- Carries the two front wheels of a floor jack and crosses between its side plates.
- Datum: the jack's middle plane; everything is symmetrical about it.
- Side plates: inner faces at 38 mm, 3.5 mm thick, holes 14 mm. The axle must stop them closing in.
- Wheels: iron, bored 14 mm, hubs from 41.9 to 63.6 mm, tread centred at 56 mm. They turn on the axle, go on last from outside, and need about 0.4 mm of play at each end.
- Load: up to 10.2 kN upward on each wheel.
- Nothing may stand out beyond 95 mm.
- Slow rolling on hard, often damp floors.
- 100,000 a year.

The wheel load acts 56 − 39.75 = 16.25 mm outside the middle of the plate, so the axle bends with 10,200 × 16.25 = 166 Nm. At the 13.8 mm journal that is about 640 MPa. Mild steel would bend, so I use 23MnB4 hardened to 36 HRC.

Between the plates the body is 16 mm thick. Its shoulders, at 38 mm from the middle, hold the plates apart. The journals run through plates and hubs with 0.2 mm of play and end in a second shoulder at 64 mm. A washer and nut tighten against that shoulder and not against the hub, which keeps its 0.4 mm. The 10 mm ends are 16 mm long, room for washers and an M10 nut, and finish at 80 mm.

Every step gets smaller towards the ends, so the axle can be cold headed and its threads rolled. Zinc plating deals with the damp.

CAD program (OpenSCAD, mm):

```openscad
// Front axle.

$fn = 96;

PLAY = 0.2;
INNER = 38;
AXLE_BODY = 16;
AXLE_D = 14;
AXLE_SHOULDER = 64;
AXLE_END = 80;
END_D = 10;
CHAMFER = 1;

d = AXLE_D - PLAY;

union() {
    cylinder(h = 2 * INNER, d = AXLE_BODY, center = true);
    cylinder(h = 2 * AXLE_SHOULDER, d = d, center = true);

    // Full-length core with chamfered ends
    hull() {
        cylinder(h = 2 * (AXLE_END - CHAMFER), d = END_D, center = true);
        cylinder(h = 2 * AXLE_END, d = END_D - 2 * CHAMFER, center = true);
    }
}
```
